Fixed shell of a robot joint motor, closed at z 5 by a front plate; z runs from that plate's outer face, angles from +x. Sizes in mm.

- Front plate: 125.96 spigot; on 133, M2.5 screws every 30° from 15° and M4 through bolts at 20, 40, 50, 70° per quarter; 2 mm dowels to z 19, 80° and 100°, on 131.
- Rotor: 121 across, to z 24.6.
- Bearing plate: 124.96 pilot to z 28.6; M2.5 at 30, 150, 270° on 117.
- Board: 107 across, back at z 35; M2.5 at x, y ±34; hot transistors at y −37.5 with a 1 mm pad behind.
- Sockets: M9 x 0.6 (x −9.5, z 37.5), M7 x 0.5 (x 9.5, z 38.5), tails to y 48.7.
- Lamp window: 11.9 stem at 120°, z 32.
- Contact blocks: two, 25.7 wide, to x 66.65, in one channel; the shell's at z 12.6 to 22.6, the front plate's at z 2.3 to 12.3.
- Robot's link: aluminium, 250 x 250 x 6 or its like, held to the back at z 43 by the M4 bolts; rated running, with 57 W of loss, needs it for cooling.
- 45 N m; within 160 across and z 50; 500 yearly.

The bolts on 133 mm set the wall: between a 126 mm bore and a 140 mm outside, a 4.2 mm hole keeps 1.4 mm on each side. I turn it from 6061-T6, which conducts the transistors' heat, then mill the inside and back. At 500 a year a casting die is not repaid, and the seats need machining anyway.

The bore steps to 125 mm for the bearing plate, then to a 123 mm cavity whose lugs take its screws. Four posts carry the board. Over the transistors the floor rises to a shelf at z 35.8, which squeezes the pad to 0.8 mm. Thirteen slots, 6 mm deep, leave 1.5 mm fins and 1.2 mm of metal above the shelf.

Fins are cut back to radius 63 mm at the two lowest bolts, whose holes would otherwise break through them. Flats seat the sockets and window. Four grooves add some cooling surface, but leave only 0.4 mm over the bolt holes.

CAD program (build123d, mm):

```python
"""Housing."""

import math
from build123d import *

OD, LENGTH, PLATE_T = 140, 43, 5
EDGE, LEAD_IN = 0.4, 0.3  # broken outer edges; chamfers at fits
BOLT_CIRCLE, BOLT_HOLE = 133, 4.2  # M4 link bolts, close clearance
BOLT_ANGLES = [a + 90 * k for k in range(4) for a in (20, 40, 50, 70)]
RIM_SCREW_ANGLES = list(range(15, 360, 30))
DOWEL_CIRCLE, DOWEL_ANGLES, DOWEL_D = 131, (80, 100), 2
DOWEL_GUIDE = 0.1
PITCH = {2.5: 0.45, 3: 0.5, 4: 0.7}  # ISO 261 coarse
GROOVE_Z, GROOVE_PITCH, GROOVES, GROOVE_W, GROOVE_DEPTH = 10.2, 3.3, 4, 1.6, 1
FLAT_Z, TOP_FLAT, SIDE_FLAT, WINDOW_ANGLE = 22.3, 68.2, 69.1, 120
FLATS = [(TOP_FLAT, 90), (SIDE_FLAT, WINDOW_ANGLE)]
SLOTS, SLOT_W, SLOT_PITCH, SLOT_END, SLOT_DEPTH = 13, 3.4, 4.9, -34.4, 6
BRIDGE = (-57, -61)  # left standing in the middle slot
NOTCH_R, NOTCH_SLOTS = 63, (3, 5)  # the fins between these slots are cut back for the two lowest bolts
BACK_BORE_ANGLES = [a for a in RIM_SCREW_ANGLES if a not in (255, 285)]
BACK_BORE_DEPTH = 16
BORE, SEAT_D, SEAT_Z, LEDGE_Z = 126, 125, 25, 28.6
CAVITY_D, CAVITY_CORNER, FLOOR_Z = 123, 5, 41
LUG_CIRCLE, LUG_D, LUG_ANGLES = 117, 8, (30, 150, 270)
SINK_EDGE, SINK_Z = -30, 35.8  # shelf inside the fins
CHANNEL_W, CHANNEL_LEDGE, CHANNEL_FROM, CHANNEL_TO, CHANNEL_Z = 26, 2, 47, 66.8, 33  # way of the motor leads
RIM_THREAD, LUG_THREAD, POST_THREAD, DOWEL_DEPTH = 6.5, 5.7, 5, 15
WINDOW_Z = 32
WINDOW_HOLE = 12
TAIL_W, TAIL_FROM, TAIL_Z, RADIAL_DEPTH = 34, 44, 41.8, 9.7  # room of the sockets' tails; depth of the holes across
SOCKET_X, SOCKET_WALL = 9.5, 1
SOCKETS = {  # thread, pitch, flange, its thickness, bore, length behind the flange, contact, contacts' circle
    "Supply": (9, 0.6, 10, 1.2, 7, 19.5, 0.7, 2.8),
    "Bus": (7, 0.5, 8, 1, 5, 14.5, 0.5, 1.8)}
LEAD_SLOT_Z = 2.3
BOARD_Z = 35
POST_XY = 34
POST_D = 7
POSTS = [(sx * POST_XY, sy * POST_XY) for sx in (1, -1) for sy in (1, -1)]
BLOCK_L = 10
BLOCK_GAP = 0.3
BLOCK_Z = LEAD_SLOT_Z + BLOCK_L + BLOCK_GAP  # of the one in the housing


def polar(r, angle):
    return r * math.cos(math.radians(angle)), r * math.sin(math.radians(angle))


def circle_of(d, angles, z=0):
    return [(*polar(d / 2, a), z) for a in angles]


def chamfered(points):
    """Corners (r, z) of a profile; a third number is that corner's chamfer."""
    out = []
    for before, (r, z, *cut), after in zip(points[-1:] + points[:-1], points, points[1:] + points[:1]):
        for to in (before, after) if cut else ():
            share = cut[0] / math.hypot(to[0] - r, to[1] - z)
            out.append((r + (to[0] - r) * share, z + (to[1] - z) * share))
        out += [] if cut else [(r, z)]
    return out


def section(*points):
    """Half section of a turned piece."""
    with BuildSketch(Plane.XZ) as half:
        with BuildLine():
            Polyline(*chamfered(list(points)), close=True)
        make_face()
    return half.sketch


def drilled_depth(size, thread):
    """Full-diameter depth of the tap drill under a blind thread."""
    return thread + 1.6 * PITCH[size]


def blind_hole(d, depth, core=None, core_depth=None):
    """Cutter for a blind hole that runs from z = 0 to +z and ends in the point of a 140 degree drill."""
    core, core_depth = core or d, core_depth or depth
    steps = [(d / 2, depth), (core / 2, depth)] if core < d else []
    with BuildPart(mode=Mode.PRIVATE) as hole:
        revolve(section((0, 0), (d / 2, 0), *steps, (core / 2, core_depth), (0, core_depth + core / 2 * math.tan(math.radians(20)))), Axis.Z)
    return hole.part


def tapped_hole(size, thread):
    return blind_hole(size, thread, size - PITCH[size], drilled_depth(size, thread))


def countersunk_hole(d, top, depth):
    """Cutter for a through hole from z = 0 to +z with a 90 degree mouth."""
    with BuildPart(mode=Mode.PRIVATE) as hole:
        revolve(section((0, 0), (top / 2, 0), (d / 2, (top - d) / 2), (d / 2, depth), (0, depth)), Axis.Z)
    return hole.part


def facing_front(places):
    return [Location(p, (180, 0, 0)) for p in places]


def corners_at(sketch, *radii):
    return [v for v in sketch.vertices() if any(abs(math.hypot(v.X, v.Y) - r) < 1e-3 for r in radii) and abs(v.Y) > 1e-6]


def cavity_outline(to=None):
    """The housing's room behind the ledge; to: its lower edge, where the heat sink's shelf begins."""
    with BuildSketch() as room:
        Circle(CAVITY_D / 2)
        with Locations(*circle_of(LUG_CIRCLE, LUG_ANGLES)):
            Circle(LUG_D / 2, mode=Mode.SUBTRACT)
        if to is not None:
            with Locations((0, to)):
                Rectangle(OD, OD, align=(Align.CENTER, Align.MAX), mode=Mode.SUBTRACT)
        fillet(corners_at(room, CAVITY_D / 2), CAVITY_CORNER)
    return room.sketch


def tail_room():
    with BuildSketch() as room:
        Circle(CAVITY_D / 2)
        with Locations((0, TAIL_FROM)):
            Rectangle(TAIL_W, OD, align=(Align.CENTER, Align.MIN), mode=Mode.INTERSECT)
        fillet(room.vertices(), CAVITY_CORNER)
    return room.sketch


def channel_outline(ledge=0):
    with BuildSketch() as channel:
        with Locations(((CHANNEL_FROM + CHANNEL_TO) / 2, 0)):
            RectangleRounded(CHANNEL_TO - CHANNEL_FROM, CHANNEL_W - 2 * ledge, CAVITY_CORNER)
    return channel.sketch


def slot_spans():
    """x, upper end and lower end of each slot of the heat sink."""
    out, beyond = [], -OD / 2 - SLOT_W
    for k in range(-(SLOTS // 2), SLOTS // 2 + 1):
        out += [(k * SLOT_PITCH, SLOT_END, beyond)] if k else [(0, SLOT_END, BRIDGE[0]), (0, BRIDGE[1], beyond)]
    return out


WINDOW_AT = Plane((*polar(SIDE_FLAT, WINDOW_ANGLE), WINDOW_Z), x_dir=(0, 0, 1), z_dir=(*polar(1, WINDOW_ANGLE), 0))
SOCKET_AT = {name: Plane((x, TOP_FLAT, LENGTH - SOCKET_WALL - SOCKETS[name][0] / 2), x_dir=(1, 0, 0), z_dir=(0, 1, 0)) for name, x in (("Supply", -SOCKET_X), ("Bus", SOCKET_X))}

with BuildPart() as housing:
    revolve(section((BORE / 2, PLATE_T, LEAD_IN), (OD / 2, PLATE_T), (OD / 2, LENGTH, EDGE), (0, LENGTH), (0, LEDGE_Z),
                    (SEAT_D / 2, LEDGE_Z), (SEAT_D / 2, SEAT_Z), (BORE / 2, SEAT_Z - (BORE - SEAT_D) / 2)), Axis.Z)
    with BuildSketch(Plane.XZ):  # cooling grooves round the motor
        with Locations(*[(OD / 2, GROOVE_Z + k * GROOVE_PITCH) for k in range(GROOVES)]):
            SlotOverall(2 * GROOVE_DEPTH, GROOVE_W)
    revolve(axis=Axis.Z, mode=Mode.SUBTRACT)
    extrude(Plane.XY.offset(LEDGE_Z) * cavity_outline(), SINK_Z - LEDGE_Z, mode=Mode.SUBTRACT)
    extrude(Plane.XY.offset(SINK_Z) * cavity_outline(SINK_EDGE), FLOOR_Z - SINK_Z, mode=Mode.SUBTRACT)
    extrude(Plane.XY.offset(FLOOR_Z) * tail_room(), TAIL_Z - FLOOR_Z, dir=(0, 0, 1), mode=Mode.SUBTRACT)
    extrude(Plane.XY.offset(PLATE_T) * channel_outline(), BLOCK_Z + BLOCK_L - PLATE_T, mode=Mode.SUBTRACT)
    extrude(Plane.XY.offset(PLATE_T) * channel_outline(CHANNEL_LEDGE), CHANNEL_Z - PLATE_T, mode=Mode.SUBTRACT)
    with BuildSketch(Plane.XY.offset(BOARD_Z)):  # posts of the board
        with Locations(*POSTS):
            Circle(POST_D / 2)
    extrude(amount=FLOOR_Z - BOARD_Z)
    for distance, angle in FLATS:  # for the sockets and the window
        flat = section((distance, FLAT_Z), (OD, FLAT_Z), (OD, LENGTH), (distance - EDGE, LENGTH), (distance, LENGTH - EDGE))
        extrude(Rot(0, 0, angle) * flat, OD / 4, both=True, mode=Mode.SUBTRACT)
    with BuildSketch(Plane.XY.offset(LENGTH - SLOT_DEPTH)):  # heat sink
        for side in (1, -1):
            with Locations((side * sum(NOTCH_SLOTS) / 2 * SLOT_PITCH, -OD / 2)):
                Rectangle((NOTCH_SLOTS[1] - NOTCH_SLOTS[0]) * SLOT_PITCH, OD / 2)
        Circle(NOTCH_R, mode=Mode.SUBTRACT)
        for x, upper, lower in slot_spans():
            with Locations((x, (upper + lower) / 2)):
                SlotOverall(upper - lower, SLOT_W, rotation=90)
    extrude(amount=SLOT_DEPTH, mode=Mode.SUBTRACT)
    with BuildSketch(Plane.XY.offset(PLATE_T)):  # link bolts
        with Locations(*circle_of(BOLT_CIRCLE, BOLT_ANGLES)):
            Circle(BOLT_HOLE / 2)
    extrude(amount=LENGTH, mode=Mode.SUBTRACT)
    for places, cutter in ((facing_front(circle_of(BOLT_CIRCLE, BACK_BORE_ANGLES, LENGTH)), blind_hole(BOLT_HOLE, BACK_BORE_DEPTH)),
                           (circle_of(BOLT_CIRCLE, RIM_SCREW_ANGLES, PLATE_T), tapped_hole(2.5, RIM_THREAD)),
                           (circle_of(DOWEL_CIRCLE, DOWEL_ANGLES, PLATE_T), blind_hole(DOWEL_D + DOWEL_GUIDE, DOWEL_DEPTH)),
                           (circle_of(DOWEL_CIRCLE, DOWEL_ANGLES, PLATE_T), countersunk_hole(DOWEL_D, DOWEL_D + DOWEL_GUIDE + 2 * LEAD_IN, 1)),
                           (circle_of(LUG_CIRCLE, LUG_ANGLES, LEDGE_Z), tapped_hole(2.5, LUG_THREAD)),
                           ([(x, y, BOARD_Z) for x, y in POSTS], tapped_hole(2.5, POST_THREAD))):
        with Locations(*places):
            add(cutter, mode=Mode.SUBTRACT)
    for plane, d in ((WINDOW_AT, WINDOW_HOLE), *((SOCKET_AT[name], thread) for name, (thread, *_) in SOCKETS.items())):
        with BuildSketch(plane):
            Circle(d / 2)
        extrude(amount=-RADIAL_DEPTH, mode=Mode.SUBTRACT)

result = housing.part
```
